- Covers and holds the circuit board on the back of a robotic finger, and anchors the ribbon that leaves it.
- Datum: the knuckle axis, mid-finger; x across, y to the back, z along the finger.
- Board: 13.6 wide, z = 11.5 to 39.8, back face at y = 9.8. It rests on 3.8 mm posts at (x, z) = (4, 21) and (-3.5, 37.3), which take 1.6 × 8 thread-forming screws through the board to y = 4.
- Sockets on its back: one at z = 12.2 to 16.3, reaching y = 14.05, facing the knuckle; one at z = 25.6 to 33.6, reaching y = 12.7, whose ribbon leaves toward +x.
- Side plates stand at x = ±7.1. The one at +x is hollowed to x = 9.2 from z = 25.8 to 33.4, where the second socket's ribbon turns round the board's edge. The finger's body has its back at y = 7.1 and ends at z = 41.1.
- The outgoing ribbon is 7.4 × 1 mm, centred at y = 11.9. A 2.5 mm cable tie holds it. Tugs must not reach the socket.
- Indoors; 80 a year.

The two screws that hold the board can hold the lid too, so it needs none of its own. It is a solid PETG print with its outer face on the bed.

- The shell is 14 mm wide and 1.1 mm thick. Its inside is at y = 14.3, 0.25 mm over the taller socket.
- Posts 3.8 mm across press the board onto the finger's posts. The screw heads are sunk 2.7 mm, so an 8 mm screw reaches y = 4.7.
- Side ribs stop 0.1 mm above the board. On the +x side they leave a gap from z = 25.3 to 34 for the ribbon.
- A thicker pad reaches into the room between the two sockets.
- A tail, 7.6 mm wide and 2.9 mm thick, reaches toward the knuckle. The ribbon is tied flat against it, so a tug goes into the lid and its screws. A lip at the tail's end keeps the tie from sliding off.

The part in CadQuery (millimetres):

```python
"""Board lid."""

import cadquery as cq

RIBBON_WAY = 7.6
SCREW_CLEAR = 1.8
SCREW_POCKET = 3.4
CORE_HALF = 7.1
CORE_BACK = 7.1
CORE_TOP = (-9.3, 41.1)
BOARD_T = 0.8
BOARD_Y = 9
BOARD_Z = 11.5
BOARD_HOLES = [(-4, 9.5), (3.5, 25.8)]
BOARD_POST_D = 3.8
LID_BACK = 15.4
LID_T = 1.1
LID_FOOT = 8.2
LID_SINK = 2.7
LID_TAIL = 3.9
LID_TAIL_T = 2.9
LID_RIB_X, LID_RIBS = 5.7, [(-1, LID_FOOT, 18.2), (1, LID_FOOT, 25.3), (1, 34, 40.1)]  # side, from and to; they leave the sockets' solder tails free
LID_PAD = (11.8, 17.3, 25.3)  # y, and z from and to between the sockets


def box(x0, x1, y0, y1, z0, z1):
    return cq.Workplane("XY", origin=(x0, y0, z0)).box(x1 - x0, y1 - y0, z1 - z0, centered=False)


def rods(y, d, depth):
    """Cylinders on the lines of the board's screws, from y towards the board."""
    points = [(-u, BOARD_Z + v) for u, v in BOARD_HOLES]
    return cq.Workplane("XZ", origin=(0, y, 0)).pushPoints(points).circle(d / 2).extrude(depth)


half, inside, top, board = CORE_HALF - 0.1, LID_BACK - LID_T, CORE_TOP[1], BOARD_Y + BOARD_T

lid = (
    cq.Workplane("YZ")
    .moveTo(inside, LID_FOOT)
    .lineTo(LID_BACK, LID_FOOT + 1)
    .lineTo(LID_BACK, top - 1)
    .tangentArcPoint((-1, 1))
    .lineTo(CORE_BACK + 0.2, top)
    .lineTo(CORE_BACK + 0.2, top - 1)
    .lineTo(inside, top - 1)
    .close()
    .extrude(half, both=True)
)
for way, z0, z1 in LID_RIBS:
    x0, x1 = sorted((way * LID_RIB_X, way * half))
    lid = lid.union(box(x0, x1, board + 0.1, inside, z0, z1))
lid = lid.union(box(-half, half, LID_PAD[0], inside, *LID_PAD[1:]))

# the ribbon is tied to this tail
tail = (
    cq.Workplane("XZ", origin=(0, LID_BACK, 0))
    .polyline([
        (-RIBBON_WAY / 2, LID_FOOT + 1),
        (-RIBBON_WAY / 2, LID_TAIL - 1.2),
        (half - 2, LID_TAIL - 1.2),
        (half - 2, LID_TAIL),
        (RIBBON_WAY / 2, LID_TAIL),
        (RIBBON_WAY / 2, LID_FOOT + 1),
    ])
    .close()
    .extrude(LID_TAIL_T)
)
lid = lid.union(tail)

lid = (
    lid.union(rods(inside, BOARD_POST_D, inside - board))
    .union(rods(inside, 5.2, LID_SINK))
    .cut(rods(LID_BACK, SCREW_CLEAR, LID_BACK - BOARD_Y))
    .cut(rods(LID_BACK, SCREW_POCKET, LID_SINK))
)

result = lid
```
